Please design the front wall of a welded robot pedestal. Heights are from the floor and widths from the centre line.

The wall is welded between a foot whose top is at 44 and a top plate whose underside is at 381. Side walls meet its back, their outer faces at ±135. A connector box covers the front from 50 to 198, and is held by M5 screws at ±92, heights 85 and 163. Inside the box sits a battery holder, 96 wide and 56 high, centred at 160, with M4 screws at ±42. An M5 earth screw goes at 55 to one side, height 75.

The arm's cables pass from the box into the pedestal through a grommet for a Ø60 hole, with a Ø66 lip. A run-in of the arm tips the pedestal sideways with 5.4 kN m. Ten are needed each year, for indoor use.

This wall resists sideways tipping in its own plane. At 270 mm wide and 20 mm thick its section modulus is 20 × 270² / 6 = 243,000 mm³, so 5.4 kN m gives 22 MPa even if it acts alone. Strength is ample; the thickness serves stiffness, and holds threads without nuts behind.

Laser-cut S235 plate welds straight to the foot, side walls and top. The outline is a plain rectangle, 270 × 337 mm.

The cable hole has to share the box with the battery, whose lower edge is at 132. Centred at 95, the grommet's lip ends at 128, which leaves 4 mm. The hole lies on the centre line, where bending in the wall's plane is least.

The box, battery and earth screws all get tapped through holes, drilled before welding while the plate still lies flat.

CAD program (CadQuery, mm):

```python
"""Pedestal front, drawn lying flat: x runs across from the centre line, y is the height above the floor, and the front face is at z = 0."""

import cadquery as cq

FLOOR_T = 25
FOOT_T = 19
FOOT_Z = FLOOR_T + FOOT_T
TOP_T = 19
TOP_Z = 400
WALL_T = 20
WALL_OUT = 135
WALL_H = TOP_Z - TOP_T - FOOT_Z
WAY_D = 60
WAY_Z = 95
BOX_SCREWS = [(y, z) for y in (-92, 92) for z in (85, 163)]
BATTERY_Z, BATTERY_EARS = 160, 84
PEDESTAL_EARTH = (55, 75)

wall = (
    cq.Workplane("XY")
    .moveTo(0, FOOT_Z + WALL_H / 2)
    .rect(2 * WALL_OUT, WALL_H)
    .moveTo(0, WAY_Z)
    .circle(WAY_D / 2)
    .extrude(-WALL_T)
    .pushPoints([*BOX_SCREWS, PEDESTAL_EARTH])
    .hole(5)
    .pushPoints([(x, BATTERY_Z) for x in (-BATTERY_EARS / 2, BATTERY_EARS / 2)])
    .hole(4)
)

result = wall
```
